Design the lower bearing of a prosthetic thumb's swing shaft.

It sits in an ear of aluminium 7075-T6 with a 5.5 mm bore, 6.05 mm long. With the ear's underside as datum:
- the shaft is hardened steel, 3.96 mm, and swings 90 degrees;
- above, at 6.05 mm, a gear's hub of 7 mm rests on the bearing and brings down the thumb's weight;
- below, the thumb bracket's hub has its top face at -6.3 mm, and must be kept from rising, with slight play;
- a second bearing, above the gear, has its middle at 15.5 mm.

The thumb's grip tilts the shaft with 0.78 N m, and the gear's teeth push it sideways with 180 N at 11.5 mm. The lower end is exposed to sweat and rain, and gets no oil after assembly. Yearly need: 300.

Between the ear and the bracket there is a gap of 6.3 mm. If the bearing ended at the ear, the shaft would hang free over that length and the bracket could rise. So the bush continues down as a thick collar and does three jobs: journal, spacer and thrust face.

The upper body is 5.48 mm across, is bonded in the 5.5 mm bore with retaining compound, and ends flush under the gear. The collar is 6.5 mm across and 6.2 mm long. Its shoulder stops against the ear, and its end stays 0.1 mm clear of the bracket. A groove 0.8 mm wide runs round it.

A press fit would be wrong for this place. With 0.03 mm of interference it would keep about 170 MPa of tension in the ear, and 7075-T6 can crack in salty sweat from about 50 MPa across its grain. The bonded body has 0.02 mm of play for the compound instead, and so leaves no such tension.

The 4 mm bore is 12.25 mm long. A tilt of 0.78 N m over the 15.6 mm between the middles of both bearings presses with 50 N, and the gear adds 180 × 4 / 15.6 = 46 N. Together that is 2 MPa on that length, which is light for greased phosphor bronze. Bronze also stands the sweat at the open end. The whole bush is turned from bar.

CAD program (build123d, mm):

```python
"""Lower swing bush. Z points up from the collar's lower end; the ear's underside is at z = 6.2."""

from build123d import *

CUT = Mode.SUBTRACT
BOND = 0.02  # play for retaining compound; a press fit would keep the ear in tension, and sweat could crack it
HUB_Z = (33.5, 40.7)
SWING_Z = 58.5
SWING_SHAFT_D = 4
SWING_BUSH_D = 5.5
BLOCK_X = (5.45, 11.5)


def outline(corners):
    """A polygon; a corner's third number is its radius."""
    with BuildSketch() as sketch:
        Polygon(*[c[:2] for c in corners], align=None)
        for u, v, radius in (c for c in corners if len(c) == 3):
            fillet(sketch.vertices().sort_by_distance((u, v, 0))[0], radius)
    return sketch.sketch


def turned(profile, mode=Mode.ADD):
    """Corners (radius, z) revolved about Z."""
    revolve(Plane.XZ * outline(profile), Axis.Z, mode=mode)


def ring_profile(bore, d, z0, z1, edge=0.15):
    return [(bore / 2, z0), (d / 2 - edge, z0), (d / 2, z0 + edge), (d / 2, z1 - edge), (d / 2 - edge, z1), (bore / 2, z1)]


SPACER_L = SWING_Z - BLOCK_X[1] - HUB_Z[1] - 0.1
SPACER_D, SPACER_GROOVE = 6.5, (5.7, 0.8, SPACER_L - 2.6)  # the groove's diameter, width and lower edge
LOWER_BUSH = [(SWING_SHAFT_D / 2, 0), (SPACER_D / 2, 0), (SPACER_D / 2, SPACER_L), ((SWING_BUSH_D - BOND) / 2, SPACER_L),
              *ring_profile(SWING_SHAFT_D, SWING_BUSH_D - BOND, 0, SPACER_L + BLOCK_X[1] - BLOCK_X[0], 0.2)[3:]]

d, width, z = SPACER_GROOVE
with BuildPart() as part:
    turned(LOWER_BUSH)
    turned(ring_profile(d, 2 * SPACER_D, z, z + width), CUT)

result = part.part
```
